The plus end of a small robot's row of AA cells needs a contact that also brings the current, up to 2.6 A, out through the deck to a soldered lead. All sizes start at the cell's axis. The contact drops from above along the box's end wall, through an opening 12.8 mm wide and 2.7 deep, between plastic guides 12.1 apart and behind lips that leave a slot of 1.0 to 1.09 in its upper part. A ledge 5.75 below the axis stops it. The cover's top is 11.7 above the axis, and the lead is soldered above that. A spring at the cell's far end presses the pole on with up to 8.6 N. The lips' faces, 2.0 off the wall, catch the rim of a cell, and a reversed cell must stay dead. Robots are built at 4,000 a year and used in dry rooms.

Contact and terminal are one stamping here, so there is no joint inside the box. Nickel-plated steel, 0.4 mm thick, takes solder and stays clean under the pole.

The body is 12.2 mm wide and is pinched by 0.1 between the guides. Two lanced barbs point upward, against the way in, and bite into the lips when someone pulls at the lead. The lower edge lands on the ledge.

A tab 2.6 mm wide rises to 15 above the cell's axis, 3.3 clear of the cover, with a 1.2 mm hole for the lead. The narrowest section, beside the hole, is 1.4 × 0.4 = 0.56 mm², so 2.6 A makes 4.6 A/mm², and solder fills the hole besides.

The embossed dimple brings the contact face to 1.4 off the wall. A plus pole reaches it past the lips; the flat end of a reversed cell stops 0.6 short.

The model, in CadQuery:

```python
"""Plus contact. The origin is on the cell's axis at the face of the end wall; y points up and z into the box."""

import cadquery as cq

SIDES = (1, -1)  # left, right
CONTACT_T = 0.4
CONTACT_H = 11.5
SINGLE_W = 12.2
CONTACT_CORNER_R = 1
DIMPLE_D, DIMPLE_H = 5.6, 1
BARB_W, BARB_L, BARB_RISE, BARB_IN, BARB_UP = 1, 2, 27, 1.35, 3  # a tip stands 1.27 high in a slot of 1.09 at most, and bites into the lip
SOLDER_TAB_W, SOLDER_TAB_TOP, SOLDER_HOLE = 2.6, 15, 1.2


def single_outline():
    plate = cq.Workplane("XY").rect(SINGLE_W, CONTACT_H).extrude(CONTACT_T).edges("|Z").fillet(CONTACT_CORNER_R)
    solder_tab = (
        cq.Workplane("XY", origin=(0, SOLDER_TAB_TOP / 2, 0))
        .slot2D(SOLDER_TAB_TOP, SOLDER_TAB_W, 90)
        .extrude(CONTACT_T)
    )
    solder_hole = (
        cq.Workplane("XY", origin=(0, SOLDER_TAB_TOP - SOLDER_TAB_W / 2, 0))
        .circle(SOLDER_HOLE / 2)
        .extrude(CONTACT_T)
    )
    return plate.union(solder_tab).cut(solder_hole)


def barbs(width):
    """The two lanced barbs, whose tips point against the way in: x, y."""
    return [(s * (width / 2 - BARB_IN), BARB_UP) for s in SIDES]


plate = single_outline()

dimple = cq.Workplane(obj=cq.Solid.makeCone(DIMPLE_D / 2 + DIMPLE_H, DIMPLE_D / 2, DIMPLE_H))
plate = plate.union(dimple.translate((0, 0, CONTACT_T))).cut(dimple)

barb = (
    cq.Workplane("XY")
    .box(BARB_W, BARB_L + 0.1, CONTACT_T - 0.04)
    .translate((0, BARB_L / 2 - 0.05, 0))
    .rotate((0, 0, 0), (1, 0, 0), BARB_RISE)
)
for x, y in barbs(SINGLE_W):
    window = cq.Workplane("XY", origin=(x, y, CONTACT_T / 2)).box(BARB_W + 0.04, BARB_L, CONTACT_T)
    plate = plate.cut(window).union(barb.translate((x, y - BARB_L / 2, CONTACT_T / 2)))

result = plate
```
